The delivery robot's right side panel has a dark window band and, just below it, a camera. Design the pane behind them; 20 a year, outdoors, within reach of kicks and trolleys.

Measure x aft and z up from the ground. The panel's inner face is domed: a radius of 797 mm in the upright section and 1,547 mm in plan, with its crown at x = -10, z = 420. The opening reaches from x = -260 to 205 and from z = 434 to about 565, and narrows toward the tail. The pane is fixed from inside.

The camera looks out square to the surface at x = 26, z = 441, through a hole in the panel. Its barrel is 14 mm in diameter, and a 22 mm shoulder behind needs a firm seat 5.3 mm behind the panel's 3 mm skin face, counting 0.1 mm of adhesive behind the panel and 0.2 mm under the shoulder.

Knocks rule out acrylic, so the pane is smoked polycarbonate, formed to the dome. A flat sheet would stand off the panel in the middle or at its ends.

I keep the outline a plain rectangle, 480 x 146 mm, centred at x = -27, z = 499. The panel's opening gives the visible shape, so the pane needs no matching trim. It laps the opening by 7 mm or more all round for the adhesive, and its front follows the panel's inner face 0.1 mm behind.

The rectangle reaches low enough to take in the camera. There it has a 16 mm hole, square to the surface, with 1 mm round the barrel. The camera's shoulder seats on the pane's back. The depth settles the thickness: 5.3 mm less 3 mm of panel and 0.3 mm of adhesive in all leaves 2 mm.

CAD program (build123d, mm):

```python
"""Right window. Its x points ahead, its y is the brief's height z, and its z points outward from the seam, the plane of the panel's edge.
The places below are the left window's, with x aft as in the brief; the last step mirrors them."""

import functools
import math
from build123d import *

SEAM = [(-356, 195, 98), (240, 171, 260), (378, 263, 50), (387, 505, 80), (285, 629, 220), (-70, 630, 2400), (-297, 610, 95), (-357, 365, 500)]
FORMED_WALL = 3
BOND = 0.1
RIM_DRAFT, RIM_EDGE, CREASE_R = 13, 7, 40
DOME_X, DOME_Z, DOME_H, DOME_RX, DOME_RZ = -10, 420, 84, 1550, 800  # crown of a side panel, over the seam's plane
SKIRT_Z, SKIRT_H, SKIRT_R, SKIRT_SLOPE = 295, 74, 1750, 0.36  # its facet below the crease
WINDOW_T, PANE_AT, PANE = 2, (-27, 499), (480, 146)  # the smoked pane: thickness, centre, length and height
SIDE_CAMERA, CAMERA_D = (26, 441), 14
LOW = (Align.CENTER, Align.CENTER, Align.MIN)
part = functools.cache


def outline(corners, grow=0):
    """A sketch through (x, y, radius) corners, grown by so much all round."""
    with BuildSketch() as sketch:
        points = [c[:2] for c in corners]
        turning = sum(a[0] * b[1] - a[1] * b[0] for a, b in zip(points, points[1:] + points[:1]))
        Polygon(*(points if turning > 0 else points[::-1]), align=None)
        for x, y, *radius in corners:
            if any(radius):
                fillet(sketch.vertices().sort_by_distance((x, y, 0))[0], radius[0])
        if grow:
            offset(amount=grow)
    return sketch.sketch


def facing(at, z, x):
    return Plane(at, x_dir=x, z_dir=z).location


def spot(body, start, way, up):
    """Where a line from start meets a skin, with z along the skin's normal and x toward up."""
    point, normal = min(body.find_intersection_points(Axis(start, way)), key=lambda hit: (hit[0] - Vector(start)).length)
    return facing(point, normal, Vector(up) - normal * normal.dot(Vector(up)))


@part
def dome(under):
    with BuildPart() as body:
        with BuildSketch(Plane.YZ.offset(DOME_X), mode=Mode.PRIVATE) as arc:
            with Locations((DOME_Z, DOME_H - DOME_RZ)):
                Circle(DOME_RZ - under)
            with Locations((DOME_Z, -100)):
                Rectangle(620, 400, mode=Mode.INTERSECT)
        upright = Axis((DOME_X, 0, DOME_H - DOME_RX), (0, 1, 0))
        revolve(arc.sketch.rotate(upright, -20), upright, 40)
    return body.part


@part
def skirt(under):
    top = SKIRT_H - under * math.hypot(1, SKIRT_SLOPE)
    slope = Plane.YZ.offset(DOME_X) * outline([(120, -300), (720, -300), *[(z, top + SKIRT_SLOPE * (z - SKIRT_Z)) for z in (720, 120)]])
    with BuildPart() as body:
        upright = Axis((DOME_X, 0, SKIRT_H - SKIRT_R), (0, 1, 0))
        revolve(slope.rotate(upright, -20), upright, 40)
    return body.part


@part
def panel_body(under=0, below=0):
    """The solid under the left panel's skin, or so far under it, carried on below the seam."""
    lean = math.radians(RIM_DRAFT)
    with BuildPart() as body:
        add(dome(under))
        add(skirt(under), mode=Mode.INTERSECT)
        fillet(body.edges().sort_by_distance((DOME_X, SKIRT_Z, SKIRT_H))[0], CREASE_R - under)
        extrude(Pos(0, 0, -below) * outline(SEAM, below * math.tan(lean) - under / math.cos(lean)), 100 + below, taper=RIM_DRAFT, mode=Mode.INTERSECT)
        crown = [f for f in body.faces() if f.normal_at().Z > 0.7]
        fillet([e for f in crown for e in f.edges() if sum(e in g.edges() for g in crown) == 1], RIM_EDGE - under)
    return body.part


def on_panel(x, z, under=0):
    return spot(panel_body(), (x, z, 200), (0, 0, -1), (0, 1, 0)) * Pos(0, 0, -under)


@part
def make_left_window():
    with BuildPart() as window:
        with Locations(PANE_AT):
            Box(*PANE, 100, align=LOW)
        add(dome(FORMED_WALL + BOND), mode=Mode.INTERSECT)
        add(dome(FORMED_WALL + BOND + WINDOW_T), mode=Mode.SUBTRACT)
        with Locations(on_panel(*SIDE_CAMERA)):
            Cylinder(CAMERA_D / 2 + 1, 20, mode=Mode.SUBTRACT)
    return window.part


@part
def make_right_window():
    with BuildPart() as window:
        mirror(make_left_window(), about=Plane.YZ)
    return window.part


result = make_right_window()
```
